A welding turntable's cradle swings on two bearings, and this part seats the left one on its post; 200 are needed a year. Below is the open top of an upright steel tube, 40 × 160 mm with 5 mm walls, to which the part is joined for good. Above, centred on the tube, stands a UCP208 pillow block with a foot of 184 × 54 mm, its length along the tube's. Two M14 × 35 screws hold it from above, 137 mm apart, through an 18 mm foot and 2.5 mm washers; nobody can reach a nut inside the tube. The bearing presses down with up to 5.5 kN and aligns itself by a degree or so.

The screws can only be reached from above, so the plate itself has to hold their threads. They enter it by 35 − 18 − 2.5 = 14.5 mm. A thickness of 15 mm uses all of that, about one thread diameter, and keeps the screw ends out of the tube.

At 60 × 190 mm the plate stands 3 mm past the bearing's foot all round. It also overhangs the tube by 10 mm at the sides and 15 mm at the ends, which leaves a ledge for a fillet weld. S235 welds readily to the tube.

The blank is sawn from bright flat bar. Its drawn face is flat enough for a bearing that aligns itself, so nothing is milled. Two tapped M14 holes, 68.5 mm either side of the middle, are the only machining. The plate is deburred, and painted with the frame after welding.

The model, in build123d:

```python
"""Bearing plate."""

import math
from types import SimpleNamespace as Sizes
from build123d import *

def polar(radius, angle):
    return radius * math.cos(math.radians(angle)), radius * math.sin(math.radians(angle))


def circle(radius, count, start=0):
    return [polar(radius, start + 360 * k / count) for k in range(count)]


BLOCK = Sizes(height=49.2, length=184, width=54, bolts=137, foot=18, bore=40, ring=49.2, short=19, rim=51.8)  # UCP208
BEARING_PLATE = Sizes(w=60, length=190, t=15)
DOWN = (Align.CENTER, Align.CENTER, Align.MAX)
CUT = Mode.SUBTRACT


def drill(d, depth):
    """A hole down from each current location."""
    Cylinder(d / 2, depth, align=DOWN, mode=CUT)


BLOCK_SCREWS = circle(BLOCK.bolts / 2, 2, 90)

with BuildPart() as plate:
    Box(BEARING_PLATE.w, BEARING_PLATE.length, BEARING_PLATE.t, align=DOWN)
    with Locations(*BLOCK_SCREWS):
        drill(14, BEARING_PLATE.t)  # M14 for a UCP208 pillow block

result = plate.part
```
